Each robot wrist has three of these shafts, so we need 1,200 a year. One carries a mitre gear at one end and a belt pulley at the other, and runs in a bearing housing 32 mm long. Zero is the housing's face on the pulley side; plus is toward the pulley.

- Ball bearings 10 x 22 x 6, inner ring 13.8 across: from −6 to 0 and from −32 to −26.
- A shim of about 1 mm, on the inboard side of the pulley-end bearing, sets the end play to 0.05 or less.
- Lip seal for a 13 mm shaft: from −25 to −21.
- Pulley: bore 10, from 2 to 16, behind a 2 mm spacer.
- Mitre gear: bore 10, from −51 to −33, behind a 1 mm shim.

Both bores have keyways for 3 x 3 keys. Peak torque is 6.4 N·m, reversing, at up to 3,750 rpm.

I turn it from 42CrMo4 bar, 64 mm long, in three steps. The ends are 10 mm for the bearings, gear and pulley. The middle is 13 mm, from −26 to −7: it is the seal's track, and its two shoulders bear on the inner rings only. The one at −7 leaves 1 mm for the shim.

Each end stops short of what it carries, by 1 mm in the pulley and 2 mm in the gear. An M4 screw and washer in the shaft's end can then clamp the whole stack against the bearing.

Each end has an 8 mm keyseat, 1.8 deep. Taking the 8.2 mm that remains as a round shaft, less 6% for the M4 thread inside it, the torsion is 16 × 6,400 / (π × 8.2³ × 0.94) = 63 MPa, well within this steel even when reversing.

The model, in CadQuery:

```python
"""Cross shaft."""

import cadquery as cq

PITCH = {3: 0.5, 4: 0.7, 5: 0.8, 6: 1, 8: 1.25, 10: 1.5, 16: 2}  # ISO 261 coarse
KEY = {10: (3, 3, 1.8), 16: (5, 5, 3), 22: (6, 6, 3.5), 25: (5, 3, 1.9)}  # DIN 6885 keys by shaft, a low one in the hollow 25: width, height, depth in the shaft

CARTRIDGE_LONG = 32
SHIM = 1  # chosen from 0.5 to 1.5: one sets the mitre gear, and one leaves the shaft up to 0.05 of end play
PULLEY_SEAT, MITRE_SEAT = 13, 17

B6900 = (10, 22, 6)
SHAFT_SEAL = (13, 19, 4)
SPACER_THICK = 2
CROSS_SHOULDER = -B6900[2] - SHIM  # a shim lies between it and the bearing at the pulley's end

bottom, top = -CARTRIDGE_LONG - MITRE_SEAT, SPACER_THICK + PULLEY_SEAT
collar_bottom = B6900[2] - CARTRIDGE_LONG
shaft, edge = B6900[0], 0.3
thread, thread_depth = 4, 10
drill_depth = thread_depth + 3 * PITCH[thread]

collar = (
    cq.Workplane("XY", origin=(0, 0, collar_bottom))
    .circle(SHAFT_SEAL[0] / 2)
    .extrude(CROSS_SHOULDER - collar_bottom)
    .faces("|Z")
    .edges()
    .chamfer(edge)
)

body = (
    cq.Workplane("XY", origin=(0, 0, bottom))
    .circle(shaft / 2)
    .extrude(top - bottom)
    .faces("|Z")
    .edges()
    .chamfer(edge)
    .union(collar)
)

# DIN 6885 keyseats in the +x side of the shaft
width, _, depth = KEY[shaft]
keyseats = (
    cq.Workplane(cq.Plane(origin=(shaft / 2 - depth, 0, 0), xDir=(0, 0, 1), normal=(1, 0, 0)))
    .pushPoints([(-CARTRIDGE_LONG - 7, 0), (SPACER_THICK + 6, 0)])
    .slot2D(8, width)
    .extrude(depth + 1)
)
body = body.cut(keyseats)

# tapped holes in both ends, each with its core drilled deeper than the thread
for end in ("<Z", ">Z"):
    body = (
        body.faces(end)
        .workplane(origin=(0, 0, 0))
        .cboreHole(thread - PITCH[thread], thread, thread_depth, drill_depth)
    )

result = body
```
